Design the hollow spindle that carries a turning platform for wafer cassettes. Datum is the platform's sheet pan, on its motor side; heights count toward the motor.

- Two 6808 bearings (40 x 52 x 7, inner ring Ø44 outside) sit at 4.5 to 11.5 and 18 to 25 mm, with a spacer between. An M40 x 1 nut fills 25 to 31 mm.
- The fixed housing starts at 5 mm; a fixed face lies at 32.5 mm.
- Below the datum come the 2.5 mm pan (hole Ø46.3) and a drive disc (bore Ø46). Centre both. Three M4 screws at 28.5 mm radius, 120° apart, clamp them and reach 4 mm past the datum. A Ø3 dowel at the same radius, midway between two screws, reaches 3.5 mm.
- A clutch lining, Ø42 x 1, is pushed against the spindle with 131 N. Its back lies 1 mm below the datum.
- A Ø23 coupling turns inside.

Worst load: a hand's 100 N, 180 mm off the axis. Build rate: 150 a year.

The hand's 18 N m loads each bearing with 18 N m / 13.5 mm = 1.3 kN. In the tube, Ø39.5 outside and Ø28 inside at the groove by the shoulder, it makes only 4 MPa, so the neighbours set the sizes. The Ø28 bore leaves 2.5 mm round the coupling.

I turn it from 303 stainless: the M4 threads are only 4 mm long, and the lining may rub on its seat. The bearing seat is ground last, with a run-out groove for the wheel.

A Ø68 x 4 mm flange takes the screws and stops 1 mm short of the housing. A Ø43.5 shoulder, 0.5 mm high, bears on the inner ring only and keeps the flange off the outer one.

Below the flange a pilot, 4 mm long, passes the pan and enters the disc by 1.5 mm. Its Ø42.3 pocket holds the lining, and a 0.7 mm chamfer leads that in. The dowel's slot is 0.5 mm longer radially than it is wide, so the dowel takes torque and leaves centring to the pilot.

The part in build123d (millimetres):

```python
"""Spindle. Its pilot centres the pan and the drive disc, and holds one lining of the clutch."""

import math
from build123d import *

EDGE_BREAK = 0.3
PAN_Z = 37
DISC_SCREW_R = 28.5
DISC_SCREW_COUNT = 3
BEARING_BORE = 40
BEARING_W = 7
INNER_RING_D = 44
SPACER_L = 6.5
SPINDLE_FLANGE_D, SPINDLE_FLANGE_T, SHOULDER_H, SPINDLE_BORE, SPINDLE_L = 68, 4, 0.5, 28, 31.5
RUN_OUT_D, RUN_OUT_W, PILOT_D, PILOT_H = 39.5, 1.1, 46, 4
LOCK_PITCH = 1
LOCK_LEAD_IN = 0.7
RELIEF_W = 2
SLIP = 0.04
LINING_D = 42
LINING_T = 1
LINING_PLAY = 0.3
LINING_LEAD_IN = 0.7
CLUTCH_Z = 33
CLUTCH_T = 2
DISC_M = 4
DOWEL_D = 3
DOWEL_PLAY = 0.03
DOWEL_FLOAT = 0.5
SEAT_Z = SPINDLE_FLANGE_T + SHOULDER_H  # on the spindle
LOWER_BEARING_Z = PAN_Z + SEAT_Z
SPACER_Z = LOWER_BEARING_Z + BEARING_W
UPPER_BEARING_Z = SPACER_Z + SPACER_L
LOCK_NUT_Z = UPPER_BEARING_Z + BEARING_W
RELIEF_Z = LOCK_NUT_Z - PAN_Z - SHOULDER_H  # on the spindle; the upper bearing overhangs its seat
SHOULDER_D = INNER_RING_D - 0.5
LINING_Z = (CLUTCH_Z - LINING_T, CLUTCH_Z + CLUTCH_T)
LINING_SEAT_Z = LINING_Z[1] + LINING_T - PAN_Z  # on the spindle
UP = (Align.CENTER, Align.CENTER, Align.MIN)
DOWN = (Align.CENTER, Align.CENTER, Align.MAX)


def polar(radius, angle):
    return radius * math.cos(math.radians(angle)), radius * math.sin(math.radians(angle))


def bolt_circle(radius, count, start):
    return [polar(radius, start + 360 * k / count) for k in range(count)]


DISC_SCREWS = bolt_circle(DISC_SCREW_R, DISC_SCREW_COUNT, 180)


def blind_hole(d, depth):
    Cylinder(d / 2, depth, align=DOWN, mode=Mode.SUBTRACT)


def relief_d(d, pitch):
    """The groove in which an outside thread ends."""
    return d - 1.5 * pitch


def rims(part, d, z):
    """The circular edges of that diameter at that height."""
    return [e for e in part.edges().filter_by(GeomType.CIRCLE) if abs(e.radius - d / 2) < 0.001 and abs(e.arc_center.Z - z) < 0.001]


def ring(bore, outside, height):
    with BuildPart() as part:
        Cylinder(outside / 2, height, align=UP)
        Hole(bore / 2)
    return part.part


with BuildPart() as spindle:
    Cylinder((PILOT_D - SLIP) / 2, PILOT_H, align=DOWN)
    with Locations((0, 0, LINING_SEAT_Z)):
        blind_hole(LINING_D + LINING_PLAY, PILOT_H)
    Cylinder(SPINDLE_FLANGE_D / 2, SPINDLE_FLANGE_T, align=UP)
    Cylinder(SHOULDER_D / 2, SEAT_Z, align=UP)
    Cylinder(BEARING_BORE / 2, SPINDLE_L, align=UP)
    with Locations((0, 0, RELIEF_Z)):
        add(ring(relief_d(BEARING_BORE, LOCK_PITCH), BEARING_BORE, RELIEF_W), mode=Mode.SUBTRACT)
    with Locations((0, 0, SEAT_Z)):  # run-out for the grinding wheel
        add(ring(RUN_OUT_D, BEARING_BORE, RUN_OUT_W), mode=Mode.SUBTRACT)
    Hole(SPINDLE_BORE / 2)
    chamfer(rims(spindle, BEARING_BORE, SPINDLE_L), LOCK_LEAD_IN)
    chamfer(rims(spindle, LINING_D + LINING_PLAY, -PILOT_H), LINING_LEAD_IN)
    chamfer(rims(spindle, PILOT_D - SLIP, -PILOT_H) + rims(spindle, SPINDLE_BORE, SPINDLE_L) + rims(spindle, SPINDLE_FLANGE_D, 0)
            + rims(spindle, SPINDLE_FLANGE_D, SPINDLE_FLANGE_T), EDGE_BREAK)
    with Locations(*DISC_SCREWS):
        Hole(DISC_M / 2)
    with BuildSketch():
        with Locations((DISC_SCREW_R, 0)):
            SlotCenterToCenter(DOWEL_FLOAT, DOWEL_D + DOWEL_PLAY)
    extrude(amount=SPINDLE_FLANGE_T, mode=Mode.SUBTRACT)

result = spindle.part
```
